These are the feet of an inspection drone: one on each end of two level carbon skid tubes, 16 mm outside and 14 mm inside. They alone should touch level ground, although other fittings on the tubes are up to 21 mm round, and they must close the tubes' ends and stay on when the skid is dragged over gravel. A hard landing can put 180 N on one end, in sun, rain and anything from -20 to 45 °C.

The foot has to be soft, grip the tube and stand years of weather, so it is EPDM, which resists sun and ozone and stays flexible in frost. It is pressed in a mould over a core pin, which forms the blind bore.

The outside is 24 mm, so the tube's largest fitting, at 21 mm, hangs 1.5 mm above level ground before the rubber gives. The bore is 15.2 mm for a 16 mm tube; that 0.8 mm of stretch holds the foot on without glue, and a worn one can be pulled off. The tube goes in 31 mm, a long grip against dragging.

A 3 mm end closes the tube and covers its cut edge. The wall is 4.4 mm before stretching, and the outer edges are rounded by 2.5 mm, so they don't catch on stones.

CAD program (FreeCAD, mm):

```python
"""Skid cushion."""

import FreeCAD as App
import Part
from FreeCAD import Vector


SKID_D = 16
CUSHION_D, CUSHION_L, CUSHION_END = 24, 34, 3


cushion = Part.makeCylinder(CUSHION_D / 2, CUSHION_L)
cushion = cushion.makeFillet(2.5, [e for e in cushion.Edges if isinstance(e.Curve, Part.Circle)])
cushion = cushion.cut(Part.makeCylinder((SKID_D - 0.8) / 2, CUSHION_L - CUSHION_END))

result = cushion
Part.show(result)
```
